We need the inner ring of a tapered roller wheel bearing, 100,000 a year. Heights are from its front face.

- **Spindle:** 55 mm, sliding fit. A nut clamps the ring at 0 against a shoulder at 29 mm. The shoulder's root radius is up to 6 mm, and its face is flat from 67 mm diameter outward.
- **Rollers:** 19, each 22 mm long and 10.8 mm at the large end, with 0.8 mm corners. Their axes lean 11 degrees and meet 180.3 mm in front of the front face. Large-end centres lie on a 79.2 mm circle at 23.4 mm. The large ends are spheres of 170 mm radius and should bear 3.7 mm from the roller axis.
- **Cage:** it stays clear outside 80 mm diameter at the large end. Once closed, it lets a roller's small end lift up to 0.8 mm. During fitting the small ends swing out about 1.35 mm.

The ring must guide the rollers and keep them on when the cup is off. The worst roller presses with 40 kN and pushes endwise with 2.1 kN. Greased, -40 to 120 °C.

Forty kilonewtons on one roller line calls for a hard raceway, so I use 100Cr6, forged, turned, hardened through and ground. The raceway is a 9.5 degree cone from the rollers' own apex, so they roll without sliding.

The large rib, 74.6 mm across, takes the endwise push. Its face is tangent to the roller's sphere 3.7 mm from the roller axis. At the undercut it is still 4.4 mm thick, and 2.1 kN at a 1.3 mm lever over an 11 mm share gives only about 80 MPa.

The small rib is 64.3 mm across and stands 1.37 mm above the raceway: more than the 0.8 mm a roller can lift, and about what fitting allows. It sits 0.3 mm clear of a seated roller.

Round-bottomed grooves at both rib roots let the grinding wheel run out. They end the raceway where the roller corners begin. A 9 mm arc, cutting 6.2 mm off the back corner each way, clears the shoulder radius.

The model, in FreeCAD:

```python
"""Inner ring."""

import FreeCAD as App
import Part
from FreeCAD import Vector
from math import asin, atan, cos, degrees, radians, sin, sqrt, tan

BORE = 55  # standard spindle seat, +0 / -0.015
WIDTH = 29
BACK_RELIEF, BACK_ARC = 6.2, 9  # clears the spindle's standard 6 mm shoulder radius
FRONT_FILLET = 1.5
RIB_D = 74.6
EDGE, SMALL_EDGE = 0.3, 0.2  # chamfers on the large and the small rib
SMALL_RIB_D = 64.3  # keeps the rollers on the ring
SMALL_RIB_GAP = 0.3  # to a seated roller
GROOVE_W, GROOVE_ROOT, GROOVE_ANGLE = 1.1, 0.5, 40  # a round-bottomed vee in each rib's root clears the wheel and holds grease
PITCH_D, PITCH_Z = 79.2, 23.4  # circle through the centres of the large ends
LEAN = 11  # roller axis to bearing axis; suits the standard cup's half-angle of 12.5
ROLLER_D, ROLLER_L, ROLLER_CORNER = 10.8, 22, 0.8
END_RADIUS = 170  # sphere of the large end
CONTACT_D = 7.4  # circle on the large end that slides on the rib
APEX = PITCH_D / 2 / sin(radians(LEAN))
APEX_Z = PITCH_Z - APEX * cos(radians(LEAN))
TAPER = degrees(atan(ROLLER_D / 2 / APEX))
RACE_ANGLE = LEAN - TAPER
RIB_ANGLE = LEAN - degrees(asin(CONTACT_D / 2 / END_RADIUS))  # tangent to the rollers' end spheres


def on_cone(angle, along, out=0):
    """(r, z) of a point that lies along a ray from the apex, and out from it."""
    a = radians(angle)
    return Vector(along * sin(a) + out * cos(a), APEX_Z + along * cos(a) - out * sin(a))


def on_face(point, angle, r):
    """(r, z) on the rib face through point that stands square to a ray of that angle."""
    return Vector(r, point.y - (r - point.x) * tan(radians(angle)))


def sag(d):
    """Drop of a roller's end sphere at diameter d."""
    return END_RADIUS - sqrt(END_RADIUS**2 - d**2 / 4)


def chamfer(before, corner, after, size):
    """Both ends of a chamfer, size away from the corner along each side."""
    return [corner + (p - corner).normalize() * size for p in (before, after)]


def fillet(before, corner, after, radius):
    """Start, middle and end of the arc that rounds a corner."""
    half = (before - corner).getAngle(after - corner) / 2
    start, end = chamfer(before, corner, after, radius / tan(half))
    inward = ((start - corner) + (end - corner)).normalize()
    return start, corner + inward * (radius / sin(half) - radius), end


FOOT = APEX - ROLLER_L - SMALL_RIB_GAP
SMALL_RIB_TOP = on_face(on_cone(LEAN, FOOT), LEAN, SMALL_RIB_D / 2)
SMALL_GROOVE = on_cone(RACE_ANGLE, FOOT, -GROOVE_W / tan(radians(GROOVE_ANGLE)))
RACE_START = on_cone(RACE_ANGLE, FOOT + GROOVE_W)
RACE_END = on_cone(RACE_ANGLE, APEX - ROLLER_CORNER)
RIB_CONTACT = on_cone(LEAN, APEX - sag(CONTACT_D), -CONTACT_D / 2)
RIB_FOOT = on_face(RIB_CONTACT, RIB_ANGLE, RACE_END.x + GROOVE_W)
UNDERCUT = on_face(RIB_FOOT, 90 - GROOVE_ANGLE, RACE_END.x)
RIB_TOP = on_face(RIB_CONTACT, RIB_ANGLE, RIB_D / 2)

front_in, front_out, back_out = Vector(BORE / 2, 0), Vector(SMALL_RIB_D / 2, 0), Vector(RIB_D / 2, WIDTH)
back_in, bore_top = Vector(BORE / 2 + BACK_RELIEF, WIDTH), Vector(BORE / 2, WIDTH - BACK_RELIEF)
bulge = (BACK_ARC - sqrt(BACK_ARC**2 - BACK_RELIEF**2 / 2)) / sqrt(2)  # of the back arc, in r and in z
back_mid = Vector(BORE / 2 + BACK_RELIEF / 2 - bulge, WIDTH - BACK_RELIEF / 2 + bulge)

front_arc = fillet(bore_top, front_in, front_out, FRONT_FILLET)
small_root = fillet(SMALL_RIB_TOP, SMALL_GROOVE, RACE_START, GROOVE_ROOT)
large_root = fillet(RACE_END, UNDERCUT, RIB_FOOT, GROOVE_ROOT)

small_rib = [
    front_arc[2],
    *chamfer(front_in, front_out, SMALL_RIB_TOP, SMALL_EDGE),
    *chamfer(front_out, SMALL_RIB_TOP, SMALL_GROOVE, SMALL_EDGE),
    small_root[0],
]
race = [small_root[2], RACE_START, RACE_END, large_root[0]]
large_rib = [
    large_root[2],
    RIB_FOOT,
    *chamfer(RIB_FOOT, RIB_TOP, back_out, EDGE),
    *chamfer(RIB_TOP, back_out, back_in, EDGE),
    back_in,
]

edges = [
    Part.makeLine(bore_top, front_arc[0]),
    Part.Arc(*front_arc).toShape(),
    *Part.makePolygon(small_rib).Edges,
    Part.Arc(*small_root).toShape(),
    *Part.makePolygon(race).Edges,
    Part.Arc(*large_root).toShape(),
    *Part.makePolygon(large_rib).Edges,
    Part.Arc(back_in, back_mid, bore_top).toShape(),
]
section = Part.Face(Part.Wire(edges))
section.rotate(Vector(0, 0, 0), Vector(1, 0, 0), 90)  # z upright

result = section.revolve(Vector(0, 0, 0), Vector(0, 0, 1), 360)
Part.show(result)
```
